- One half of a side float and the pylon above it, on a seaplane drone; this half faces the hull.
- Datum: float nose, on the seam plane. Distances are aft, then up.
- Outer half: meets it on the seam plane. The float there is 572 mm long and 84 mm deep, its axis falling 1.7 degrees aft; the pylon rises from it.
- Seam tape: glass, 0.4 mm thick, glued inside both halves and reaching 10 mm to each side of the seam plane.
- Pylon head: sits on the top edge, 287 mm up, where the pylon runs from 191 to 505 mm aft and is 40 mm wide over both halves.
- Two 37 mm tube sockets pass through at (163, 63) and (293, 63). An inner frame carries their load.
- Motor leads: 12 mm grommet at (210, 267).
- Drain plug, 10 mm sleeve, near the float's lowest point.
- Water pressure of 1 m depth, landing spray, salt, -10 to 45 °C.
- 20 a year.

This is a large, thin, double-curved skin, needed 20 times a year. Vacuum forming over a male tool suits it: the half float and half pylon both open toward the seam plane, so the sheet lifts off. Polycarbonate takes knocks at a jetty without cracking. The wall is 1.3 mm; the tube loads go into the frame, and the shell only holds its shape and keeps water out.

After forming, the edge and openings are routed. The front socket gets a round 37.4 mm hole, which locates the shell. The rear one is a slot 1 mm longer, which takes up any error in the 130 mm spacing. The edge stops 0.075 mm short of the seam plane, half the glue gap.

The 10.2 mm drain hole is 246 mm along the float and 28 degrees up from its lowest line, so that it clears the seam and the tape that backs it.

The part in CadQuery (millimetres):

```python
"""Port inner float shell. y runs aft and z up; the seam plane is x = 0, the hull lies toward -x, and the float's nose is at y 509, z 141."""

import math
import cadquery as cq

BOND, SEAM = 0.1, 0.15  # glue lines: on a face, and between two shells' edges
TUBE_Y = (672, 802)
TUBE_Z = 204
PYLON_WALL = 1.3
PYLON_TOP = 428
PYLON = [  # z, leading edge, end of the nose, start of the tail, trailing edge, half width
    (146, 570, 650, 800, 900, 28), (163, 583, 652, 808, 897, 25), (180, 599, 655, 818, 890, 20), (200, 620, 660, 822, 886, 20), (233, 653, 683, 822, 884, 20),
    (263, 681, 710, 824, 887, 20), (300, 694, 724, 828, 895, 20), (354, 699, 729, 840, 920, 20), (392, 700, 730, 856, 956, 20), (428, 700, 730, 880, 1014, 20)]
PYLON_LEVELS = range(PYLON[0][0], PYLON_TOP + 12, 12)
FLOAT_RADIUS, FLOAT_NOSE, FLOAT_TAIL, FLOAT_LENGTH = 42, 90, 250, 572
FLOAT_AXIS = cq.Location((0, 509, 141), (1, 0, 0), -1.7)
DRAIN_AT = 246
DRAIN_ANGLE = 28
SOCKET_D = 37
LEADS_Y, LEADS_Z, GROMMET_D = 719, 408, 12
SLOT_PLAY = 1


def row_at(rows, s):
    """A table's other columns at s, on curves that pass through its rows and never overshoot them."""
    rates = [[(v - u) / (b[0] - a[0]) for u, v in zip(a, b)] for a, b in zip(rows, rows[1:])]
    slopes = [rates[0], *([2 * p * q / (p + q) if p * q > 0 else 0 for p, q in zip(a, b)] for a, b in zip(rates, rates[1:])), rates[-1]]
    k = min(max(sum(r[0] <= s for r in rows) - 1, 0), len(rows) - 2)
    h = rows[k + 1][0] - rows[k][0]
    t = (s - rows[k][0]) / h
    return [(1 + 2 * t) * (1 - t) ** 2 * a + t * (1 - t) ** 2 * h * p + t * t * (3 - 2 * t) * b + t * t * (t - 1) * h * q
            for a, b, p, q in zip(rows[k], rows[k + 1], slopes[k], slopes[k + 1])][1:]


def slant(rows, s):
    """How much thicker a wall is when it is cut at s, for each column."""
    return [math.hypot(1, b - a) for a, b in zip(row_at(rows, s - 0.5), row_at(rows, s + 0.5))]


def pylon_outline(z, depth):
    (front, nose, tail, back, half), (lead, _, _, trail, flare) = row_at(PYLON, z), slant(PYLON, z)
    front, back, half = front + depth * lead, back - depth * trail, half - depth * flare
    return (
        cq.Workplane("XY", origin=(0, 0, z))
        .moveTo(0, front)
        .bezier([(0.55 * half, front), (half, nose - 0.55 * (nose - front)), (half, nose)], includeCurrent=True)
        .lineTo(half, tail)
        .bezier([(half, tail + 0.4 * (back - tail)), (9 - 1.6 * depth, back), (0, back)], includeCurrent=True)
        .close()
        .val()
    )


def float_half(depth):
    r, tip = FLOAT_RADIUS - depth, FLOAT_LENGTH - 4
    return (
        cq.Workplane(cq.Plane(origin=(0, 0, 0), xDir=(0, 0, 1), normal=(-1, 0, 0)))
        .moveTo(0, depth)
        .bezier([(0.62 * r, depth), (r, 0.3 * FLOAT_NOSE), (r, FLOAT_NOSE)], includeCurrent=True)
        .lineTo(r, FLOAT_TAIL)
        .bezier([(r, FLOAT_TAIL + 120), (27 - depth, tip - 90), (4 - depth, tip)], includeCurrent=True)
        .bezier([(3 - depth, FLOAT_LENGTH - depth), (0, FLOAT_LENGTH - depth)], includeCurrent=True)
        .close()
        .revolve(180, (0, 0, 0), (0, 1, 0))
        .val()
        .moved(FLOAT_AXIS)
    )


def pylon_body(depth):
    """Half a float with its pylon, solid, on the +x side of their middle plane."""
    pylon = cq.Solid.makeLoft([pylon_outline(z, depth) for z in PYLON_LEVELS])
    return cq.Workplane(obj=float_half(depth)).union(cq.Workplane(obj=pylon))


def float_drain():
    """Beside the seam tape, near the float's lowest point."""
    out = cq.Vector(math.sin(math.radians(DRAIN_ANGLE)), 0, -math.cos(math.radians(DRAIN_ANGLE)))
    at = cq.Vector(0, DRAIN_AT, 0) + out * FLOAT_RADIUS
    drain = cq.Workplane(cq.Plane(origin=at, xDir=(0, 1, 0), normal=out)).circle(5.1).extrude(6, both=True)
    return cq.Workplane(obj=drain.val().moved(FLOAT_AXIS))


def pylon_hole(y, z):
    """A side view's workplane, in the pylon's middle plane."""
    return cq.Workplane("YZ").center(y, z)


socket_d = SOCKET_D + 4 * BOND

shell = (
    pylon_body(0)
    .cut(pylon_body(PYLON_WALL))
    .intersect(cq.Workplane("XY", origin=(SEAM / 2, 400, 0)).box(60 - SEAM / 2, 800, PYLON_TOP, centered=False))
)

# Seen from the side; the rear socket's is a slot.
shell = (
    shell
    .cut(pylon_hole(TUBE_Y[0], TUBE_Z).circle(socket_d / 2).extrude(150, both=True))
    .cut(pylon_hole(TUBE_Y[1], TUBE_Z).slot2D(SLOT_PLAY + socket_d, socket_d).extrude(150, both=True))
    .cut(pylon_hole(LEADS_Y, LEADS_Z).circle(GROMMET_D / 2).extrude(150, both=True))
    .cut(float_drain())
)

result = shell.mirror("YZ")
```
